The rod of a welding gun's air cylinder pushes the moving electrode onto the sheet. Datum: its lower end, z = 0, z toward the piston.
- A rigid holder clamps it at z = 0 to 28. The electrode's tip lies at z = −141.
- The piston sits on its upper end at z = 366, held by an M12×30 screw of which 16.5 mm reaches into the rod.
- It slides 160 mm through a plastic bush and a lip seal. With the gun closed, the bush's lower face is at z = 237. The rod goes in from above, lower end first, through the bush and then the seal, whose free lip is 1.4 mm narrower than the rod.
- Bush, seal, holder and piston come to suit any diameter in 5 mm steps.
- Push: 4.7 kN. A sheet 3° askew adds 250 N sideways at the tip. Bending of the rod below the bush may then move the tip by 0.4 mm at most.
- Spatter and dust settle on the rod.
- 200 needed yearly.

The side force picks the diameter. With the gun closed, 209 mm of bare rod stands between bush and holder, and the tip is 378 mm from the bush. For a 30 mm rod 250 N moves the tip by 250 × (378³ − 169³) / (3 × 210,000 × 39,800) = 0.49 mm, which is too much. A 35 mm rod gives 0.27 mm, so I take that. The 4.7 kN push is then only 5 MPa.

Spatter and dust would soon score a soft rod and ruin the seal. Ground shafting comes with a hard skin and a soft core, so I saw it to 366 mm and tap the core M12, 20 mm deep, for the piston's screw. Only the ends are machined, and the ground surface stays whole over the sliding length. The upper end gets a 0.4 mm chamfer. At the lower end that is too little: it leaves the end 34.2 mm wide, 0.6 mm more than the seal's free lip of 33.6 mm, so the edge can cut the lip as the rod goes in. This end therefore gets a taper 3 mm long at 20° to the axis, ground into the hard skin, with its edges rounded to 2 mm. It brings the end down to 32.8 mm, 0.8 mm less than the lip, and leaves the holder 25 mm to grip.

CAD program (CadQuery, mm):

```python
"""Gun rod."""

import math
import cadquery as cq

SHAFT_EDGE = 0.4                       # chamfer on the upper end
PITCH = {3: 0.5, 4: 0.7, 5: 0.8, 6: 1, 8: 1.25, 10: 1.5, 12: 1.75, 16: 2, 20: 2.5, 36: 2}
TAP_DRILL = {3: 2.5, 4: 3.3, 5: 4.2, 6: 5, 8: 6.8, 10: 8.5, 12: 10.2, 16: 14, 20: 17.5, 36: 34}
DRILL_POINT = 118


def taps(top, size, depth):
    """Tapped holes, drilled three pitches deeper than their thread."""
    r, core = size / 2, TAP_DRILL[size] / 2
    drilled = depth + 3 * PITCH[size]
    point = core / math.tan(math.radians(DRILL_POINT / 2))
    return (
        cq.Workplane("XZ", origin=(0, 0, top))
        .polyline([(0, 0), (r, 0), (r, -depth), (core, -depth), (core, -drilled), (0, -drilled - point)])
        .close()
        .revolve(360, (0, 0, 0), (0, 1, 0))
    )


GUN_ROD = 35
TAPER_L, TAPER_ANGLE, TAPER_EDGE = 3, 20, 2      # the lower end's taper, which opens the seal's lip: length, angle to the axis, rounding of its edges
CYLINDER_TOP = 150
CAP_SPIGOT = 12
PISTON_CUSHION = (50, 90, 3)
CUSHION_Z = CYLINDER_TOP - CAP_SPIGOT - PISTON_CUSHION[2]
GUN_PISTON_Z = CUSHION_Z - 30
PISTON_RING = (12.2, 18, 1.5)
HOLDER_TOP = -228
GUN_ROD_Z = HOLDER_TOP - 28
GUN_ROD_LENGTH = GUN_PISTON_Z + 5 - GUN_ROD_Z
SCREW_SIZE, SCREW_LENGTH, SCREW_GRIP = 12, 30, 12 + PISTON_RING[2]

r, tip_r = GUN_ROD / 2, GUN_ROD / 2 - TAPER_L * math.tan(math.radians(TAPER_ANGLE))
rod = (
    cq.Workplane("XZ")
    .polyline([
        (0, 0),
        (tip_r, 0),
        (r, TAPER_L),
        (r, GUN_ROD_LENGTH - SHAFT_EDGE),
        (r - SHAFT_EDGE, GUN_ROD_LENGTH),
        (0, GUN_ROD_LENGTH),
    ])
    .close()
    .revolve(360, (0, 0, 0), (0, 1, 0))
    .edges("%CIRCLE")
    .filter(lambda e: e.Center().z < TAPER_L + 1)
    .fillet(TAPER_EDGE)
)
rod = rod.cut(taps(GUN_ROD_LENGTH, SCREW_SIZE, SCREW_LENGTH - SCREW_GRIP + 2 * PITCH[SCREW_SIZE]))

result = rod
```
